- Lid for a moulded base that holds four live 480 V joints. With the enclosure open, a 12 mm finger must not reach them, and the straps must stay down if a bolt slackens.
- Datum: the base's front face, 42 x 105 mm, and its centre.
- M6 bolts at ±12.5 and ±37.5 mm along the base, with 14 mm washers. Heads end 7.5 mm below the datum.
- Straps are 16 mm wide, tops 15 mm below the datum, with a 0.25 mm coat. Each lies in an open channel 17.8 mm wide.
- Three straps run across the base and reach 16.5 mm past their bolts. The fourth, at one end, runs out lengthwise and reaches 10 mm past its bolt inward. Its pocket's wall is 11 mm from the bolt.
- Pillars with 3.8 mm pilot holes at ±15.5, ±56 mm.
- Nuts 11.8 mm across, at ±17, ±72 mm, must stay reachable from the front.
- A shield stands 22.5 mm from centre on one long side.
- 2,000 a year.

A flat lid would leave an opening of 17.8 x 15 mm over each strap where it leaves the base, and a 12 mm finger fits through that. So fingers 16 mm wide reach down from the lid and fill the channels. They also stop a loose strap from lifting.

They are 14.5 mm long and end 0.5 mm above the copper, or 0.25 mm above its coat. The lid therefore seats on the base and not on the straps. Each crosswise strap has two fingers, 21 mm apart, which clear the 14 mm washer. At the end strap the inner finger is only 3 mm thick, to fit between washer and pocket wall.

The plate is 44 x 125 mm and 4 mm thick. That covers the four screw pillars and leaves the nuts beyond free for a socket. Glass-filled polyester insulates and stays stiff near warm copper. The lid is pressed in one pull, with draft on plate, fingers and holes.

CAD program (CadQuery, mm):

```python
"""Retainer. A lid over the stab bolts; two fingers in each pocket hold the strap down."""

from math import radians, tan
import cadquery as cq

THIN = 1.5
HEAVY = 3
PLAY = 0.2
M4_HOLE = 4.5
TERMINAL_H = 18
PAN_H = 14
STAB_PITCH = 25
STABS = [STAB_PITCH * k for k in (1.5, 0.5, -0.5, -1.5)]
BASE = (42, 105)
BASE_H = 50
WALL = 4
RETAINER_SCREWS = [(x, z) for x in (15.5, -15.5) for z in (56, -56)]
STRAP_W = 16
COAT_ROOM = 0.5  # on each side of a strap in the stab base, for its epoxy coat
PAN_TOP = THIN + PAN_H
STRAP_H = PAN_TOP + TERMINAL_H


def core_pin(d, depth):
    """A moulded hole, with draft."""
    return cq.Solid.makeCone(
        d / 2,
        d / 2 - depth * tan(radians(0.6)),
        depth,
        cq.Vector(0, 0, 0),
        cq.Vector(0, 0, -1),
    )


lid = (
    cq.Workplane("XY")
    .placeSketch(cq.Sketch().rect(BASE[0] + 2, BASE[1] + 20).vertices().fillet(6))
    .extrude(WALL, taper=1)
)

fingers = (
    cq.Workplane("XY")
    .pushPoints([(x, z) for z in STABS[:3] for x in (-13.5, 13.5)])
    .rect(6, STRAP_W)
    .pushPoints([(0, STABS[3] - 11.5)])
    .rect(STRAP_W, 6)
    .pushPoints([(0, STABS[3] + 8.9)])
    .rect(STRAP_W, 3)
    .extrude(-(BASE_H + THIN - STRAP_H - HEAVY - COAT_ROOM), taper=1)
)

pin = core_pin(M4_HOLE + PLAY, WALL)
screw_holes = (
    cq.Workplane("XY", origin=(0, 0, WALL))
    .pushPoints(RETAINER_SCREWS)
    .eachpoint(lambda loc: pin.moved(loc), True)
)

result = lid.union(fingers).cut(screw_holes)
```
